An optical encoder sits on the rear end of a motor's shaft. This part encloses it and carries its plug box. Datum: joint with the motor's rear bracket z = 0, z toward the shaft end, y up.

- Bracket: bore 110, 5.5 deep; M5 threads at (±79, ±22); dowel 5, 4 out, at (81, 10); cross-shaped outline, 174 over flats, arms 106, which its draft brings down to 172.9 and 104.9 at the joint.
- Encoder: 56 across, back to z = -35; its coupling is 93 across and reaches z = 0; wires pass both.
- Cover at z = -32: bore 74, 5.5 deep; M4 screws at (±35.5, ±20.5), 7.5 long in this part.
- Plug box: foot 27 × 30, 98 above the axis, centred on x = -25, z = -13.5; M4 at x = -35.5 and -14.5, z = -4 and -22.5.
- A plug 6.8 × 3.8 on four wires drops from x = -25, z = -10 to the encoder.
- Oil and coolant, IP65, 110 °C. Yearly need: 2,500.

The plug box stands 98 mm above the axis and the encoder lies on it, so a solid duct has to join them. I drill a 12 mm hole 84 deep from the duct's top; it breaks into the encoder's room and passes the plug. In a pressure casting that hole would open pores and leak, so this is A356 from a gravity die.

The end plate is 9 thick and follows the bracket's outline, 0.3 inside its size before draft, so it stands 0.2 proud of the bracket at the joint, except that its top flat is narrower on one side. Counterbores of 5.5 leave 3.5 under the M5 heads. Behind it an octagon of 81 surrounds a room of 68, which leaves over 5 mm round the encoder for wires. A recess 102 across and 3 deep clears the coupling and its screws.

Both joints are turned spigots, 5 long, with a groove for a 1.5 mm O-ring. The screws of both joints lie outside these rings and need no seals.

The model, in CadQuery:

```python
"""Encoder housing."""

import math
import cadquery as cq

FRAME = 174  # across flats
ARM = 106  # width of each flat, between the corner channels
YOKE_D = 171  # floor of the channels
ARM_R, ROOT_R = 4, 2
AXIS_H = FRAME / 2
DRAFT, CORE_DRAFT = 1, 2  # walls and room; outside of the cover's spigot
BLEND, EDGE_R = 1.5, 1  # where the octagon rises from the end plate; rear edges of the end plate
STOCK = 1.5
LEAD = 0.5  # lead-in chamfers
BREAK = 0.4  # chamfer on the cut edges that a hand meets
SPIGOT_L = 5
SPIGOT_PLAY = 0.08
GLAND_W = 2
GLAND_DEPTH = 1.15
GLAND_AT = 1.5
PITCH = {3: 0.5, 4: 0.7, 5: 0.8, 8: 1.25}
CLEAR = {3: 3.4, 4: 4.5, 5: 5.5, 8: 9}
SINK = {4: (8, 4.4), 5: (10, 5.5), 8: (14, 9)}
POINT = 140  # drill point


def four(x, y):
    return [(x, y), (-x, y), (-x, -y), (x, -y)]


def lean(length, angle=DRAFT):
    return length * math.tan(math.radians(angle))


DOWEL_AT = (81, 10)
DOWEL_D = 5
DOWEL_OUT = 4
REAR_SPIGOT_D = 110
END_PLATE_T, END_PLATE_INSET, END_PLATE_CUT = 9, 0.3, 44
ENCODER_L, ENCODER_AF, ENCODER_CLIP = 32, 81, 17
ENCODER_ROOM_D, ENCODER_RECESS, COVER_SPIGOT_D = 68, (102, 3), 74
END_SCREWS = four(79, 22)
DUCT_X, DUCT_W, DUCT_H, DUCT_L, DUCT_FOOT_L, DUCT_KNEE, DUCT_ANKLE = -25, 30, 11, 27, 18, 72, 57
DUCT_HOLE_D, DUCT_HOLE_Z, DUCT_HOLE_END = 12, -10, 14
COVER_SCREWS = four(35.5, 20.5)
SIGNAL_LONG = [(9.5, 10.5), (9.5, -10.5)]
SIGNAL_SHORT = [(-9, 10.5), (-9, -10.5)]


def turned(section):
    """A ring or disc from its section (radius, z)."""
    return cq.Workplane("XZ").polyline(section).close().revolve(360, (0, 0, 0), (0, 1, 0))


def drafted(outline, start, end, angle=DRAFT):
    """The outline at z = start, carried to z = end and narrowing by the draft."""
    body = cq.Workplane("XY").placeSketch(outline).extrude(abs(end - start), taper=angle)
    if end < start:
        body = body.mirror("XY")
    return body.translate((0, 0, start))


def disc(d):
    return cq.Sketch().circle(d / 2)


def octagon(across, clip):
    return cq.Sketch().rect(across, across).vertices().chamfer(clip).reset()


def body_outline(inset, cut):
    """The bracket's cross-shaped section before draft; cut narrows the top flat on its +x side."""
    inner = YOKE_D / 2 - inset
    return (
        cq.Sketch()
        .rect(FRAME - 2 * inset, ARM - 2 * inset)
        .rect(ARM - 2 * inset, FRAME - 2 * inset)
        .push([(cut + ARM / 2, ARM)])
        .rect(ARM, ARM, mode="s")
        .reset()
        .circle(inner)
        .clean()
        .vertices(">X or <X or >Y or <Y")
        .fillet(ARM_R)
        .reset()
        .vertices(cq.selectors.BoxSelector((-80, -80, -1), (80, 80, 1)))
        .fillet(ROOT_R)
        .reset()
    )


def facing(z, way=1):
    """A face at z that looks toward +z or -z."""
    return cq.Plane((0, 0, z), (1, 0, 0), (0, 0, way))


def placed(hole, plane, points):
    """The hole at each of the points on a face."""
    return cq.Workplane(plane).pushPoints(points).eachpoint(lambda at: hole.val().moved(at), True)


def drill_depth(d, depth):
    return depth + 3 * PITCH[d]


def tip(d):
    return d / 2 / math.tan(math.radians(POINT / 2))


def tapped(d, depth):
    """A blind tapped hole under z = 0, with its drilled run-out."""
    core, end = d - PITCH[d], drill_depth(d, depth)
    return turned([(0, 0), (d / 2 + 0.2, 0), (d / 2, -0.2), (d / 2, -depth), (core / 2, -depth), (core / 2, -end), (0, -end - tip(core))])


def reamed(d, depth):
    """A blind dowel hole under z = 0."""
    core, end = d - 0.2, depth + 1
    return turned([(0, 0), (d / 2 + 0.3, 0), (d / 2, -0.3), (d / 2, -depth), (core / 2, -depth), (core / 2, -end), (0, -end - tip(core))])


def bored(d, depth, sink_d=0, sink=0):
    """A clearance hole under z = 0, with its counterbore."""
    mouth = [(sink_d / 2, 0), (sink_d / 2, -sink), (d / 2, -sink)] if sink else [(d / 2, 0)]
    return turned([(0, 0), *mouth, (d / 2, -depth), (0, -depth)])


def broken_mouth(d):
    """The chamfer at the mouth of a hole under z = 0."""
    return turned([(0, 0), (d / 2 + BREAK, 0), (d / 2 - BREAK, -2 * BREAK), (0, -2 * BREAK)])


def outline_in(part, plane):
    """The outline of the face that lies in that plane."""
    faces = part.faces(cq.selectors.ParallelDirSelector(plane.zDir)).vals()
    level = [f for f in faces if abs(plane.toLocalCoords(f.Center()).z) < 0.01]
    return max(level, key=lambda f: f.Area()).outerWire()


def spigot(d, z, way):
    """Section of a spigot with its O-ring groove, from its root on the face at z to its end."""
    r, floor = (d - SPIGOT_PLAY) / 2, d / 2 - GLAND_DEPTH
    steps = [(r, 0), (r, GLAND_AT), (floor, GLAND_AT), (floor, GLAND_AT + GLAND_W), (r, GLAND_AT + GLAND_W), (r, SPIGOT_L - LEAD), (r - LEAD, SPIGOT_L)]
    return [(x, z + way * h) for x, h in steps]


def top_face(x, height, z):
    """A face on top of the motor: its x runs toward the shaft end and its z up."""
    return cq.Plane((x, AXIS_H + height, z), (0, 0, 1), (0, 1, 0))


FAR = FRAME  # a radius beyond every housing
BOX_TAP = 9
COVER_TAP = 9
DUCT_FACE = top_face(DUCT_X, DUCT_H, -DUCT_L / 2)
END_JOINT_FACE, COVER_FACE = facing(0), facing(-ENCODER_L)
DUCT_HOLE_AT = (DUCT_L / 2 + DUCT_HOLE_Z, 0)
DUCT_HOLE_DEPTH = AXIS_H + DUCT_H - DUCT_HOLE_END
ENCODER_BORE = [(ENCODER_RECESS[0] / 2, SPIGOT_L), (ENCODER_RECESS[0] / 2, -ENCODER_RECESS[1])]


def encoder_housing_casting():
    rear, top, room, sunk = -ENCODER_L - STOCK, SPIGOT_L + STOCK, ENCODER_ROOM_D / 2, STOCK - ENCODER_RECESS[1]
    end, high = rear - SPIGOT_L, AXIS_H + DUCT_H + STOCK
    duct_outline = cq.Sketch().push([(DUCT_X, high / 2)]).rect(DUCT_W + 0.6, high).reset()
    duct = (
        cq.Workplane("ZY", origin=(DUCT_X, 0, 0))
        .polyline([(STOCK, 0), (STOCK, high + 1), (-DUCT_L, high + 1), (-DUCT_L, DUCT_KNEE), (-DUCT_FOOT_L, DUCT_ANKLE), (-DUCT_FOOT_L, 0)])
        .close()
        .extrude(DUCT_W, both=True)
        .intersect(drafted(duct_outline, STOCK, -DUCT_L - 1))
        .edges()
        .filter(lambda e: e.Center().z < 1 - DUCT_FOOT_L and abs(e.Center().x - DUCT_X) > DUCT_W / 4)
        .fillet(3)
    )
    hollow = turned([(0, end), (room, end), (room - lean(sunk - end), sunk), (ENCODER_RECESS[0] / 2 - STOCK - 0.5, sunk), (ENCODER_RECESS[0] / 2 - STOCK, top), (0, top)])
    reach = ENCODER_AF / 2 + 1
    return (
        drafted(body_outline(END_PLATE_INSET, END_PLATE_CUT), STOCK, -END_PLATE_T)
        .faces("<Z")
        .edges()
        .fillet(EDGE_R)
        .union(drafted(octagon(ENCODER_AF, ENCODER_CLIP), -END_PLATE_T, rear))
        .edges(cq.selectors.BoxSelector((-reach, -reach, -END_PLATE_T - 0.1), (reach, reach, 0.1 - END_PLATE_T)))
        .fillet(BLEND)
        .union(drafted(disc(COVER_SPIGOT_D + 2 * STOCK + 0.5), rear, end, CORE_DRAFT))
        .union(drafted(disc(REAR_SPIGOT_D + 2 * STOCK + 1), STOCK, top, 5))
        .union(duct)
        .cut(hollow)
    )


housing = (
    encoder_housing_casting()
    .cut(turned([(0, 10), (FAR, 10), (FAR, 0), *spigot(REAR_SPIGOT_D, 0, 1), *ENCODER_BORE, (0, ENCODER_BORE[-1][1])]))
    .cut(turned([(0, -50), (FAR, -50), (FAR, -ENCODER_L), *spigot(COVER_SPIGOT_D, -ENCODER_L, -1), (0, -ENCODER_L - SPIGOT_L)]))
    .cut(placed(bored(CLEAR[5], END_PLATE_T, *SINK[5]), facing(-END_PLATE_T, -1), END_SCREWS))
    .cut(placed(reamed(DOWEL_D, DOWEL_OUT + 1), END_JOINT_FACE, [DOWEL_AT]))
    .cut(placed(tapped(4, COVER_TAP), facing(-ENCODER_L, -1), COVER_SCREWS))
    .cut(cq.Workplane(DUCT_FACE).box(50, 50, 5, centered=(True, True, False)))
    .cut(placed(bored(DUCT_HOLE_D, DUCT_HOLE_DEPTH), DUCT_FACE, [DUCT_HOLE_AT]))
    .cut(placed(tapped(4, BOX_TAP), DUCT_FACE, SIGNAL_LONG + SIGNAL_SHORT))
)
cut_edges = [edge for face in (END_JOINT_FACE, COVER_FACE, DUCT_FACE) for edge in outline_in(housing, face).Edges()]
housing = housing.newObject(cut_edges).chamfer(BREAK)
housing = housing.cut(placed(broken_mouth(SINK[5][0]), facing(-END_PLATE_T, -1), END_SCREWS))

result = housing
```
